A vacuum tank with its pump and control box, about 26 kg, is lowered between two uprights, and four of these parts must carry it with its threaded bosses in line with the M8 bolt holes until the bolts are in. Each boss is 24 mm in diameter, and its axis, the datum, is also that of the bolt hole; the upright's face is 50 mm wide, centred on the axis, with 12 mm between it and the tank's side, and the next boss is 78 mm above or below. The unit is front-heavy, so each boss pushes sideways with up to 160 N besides 65 N downwards; 240 parts are needed a year.

Lowering calls for an open-topped notch, and lining up the bolts calls for a notch whose bottom sets the height. The notch is 24.5 mm wide, and its floor lies exactly 12 mm below the datum, so a boss on the floor is on the bolt's axis with no shims. The sideways push moves it up to 0.3 mm off that axis, within the 0.5 mm that an M8 bolt has all round in the upright's 9 mm hole.

The sides rise 5 mm above the axis. The sideways push therefore meets a straight wall and cannot roll the boss out. Each wall is 7.75 mm wide: 160 N × 12 mm over 80 mm³ is 24 MPa. Chamfers of 2 mm at the mouth guide the boss in.

I laser-cut it from 7.94 mm S235, which leaves 4 mm to the tank's side. At 40 mm wide it leaves 5 mm of the upright free on each side for a fillet weld. It is painted after welding.

CAD program (FreeCAD, mm):

```python
"""Tank cradle. A boss of the tank is lowered into it and lies in line with its bolt hole"""

import FreeCAD as App
import Part
from FreeCAD import Vector

T8 = 7.94
BOSS_D = 24
CRADLE_W, CRADLE_FOOT, CRADLE_TOP, CRADLE_PLAY, LEAD_IN = 40, 24, 5, 0.5, 2  # from the axis of a boss


def upright_edges(shape, y):
    """The edges along z at the given y."""
    return [e for e in shape.Edges if e.BoundBox.ZLength > T8 / 2 and abs(e.CenterOfMass.y - y) < 0.01]


half, notch = CRADLE_W / 2, (BOSS_D + CRADLE_PLAY) / 2
body = Part.makeBox(CRADLE_W, CRADLE_FOOT + CRADLE_TOP, T8, Vector(-half, -CRADLE_FOOT, 0))
body = body.makeFillet(5, upright_edges(body, -CRADLE_FOOT))
body = body.makeFillet(1, upright_edges(body, CRADLE_TOP))

# The notch, round at the bottom and with a lead-in at the top
axis_y = CRADLE_PLAY / 2
arc = Part.Arc(Vector(-notch, axis_y, 0), Vector(0, axis_y - notch, 0), Vector(notch, axis_y, 0))
sides = Part.makePolygon([
    Vector(notch, axis_y, 0),
    Vector(notch, CRADLE_TOP - LEAD_IN, 0),
    Vector(notch + LEAD_IN, CRADLE_TOP, 0),
    Vector(-notch - LEAD_IN, CRADLE_TOP, 0),
    Vector(-notch, CRADLE_TOP - LEAD_IN, 0),
    Vector(-notch, axis_y, 0),
])
opening = Part.Face(Part.Wire([arc.toShape()] + sides.Edges)).extrude(Vector(0, 0, T8))

result = body.cut(opening).removeSplitter()
Part.show(result)
```
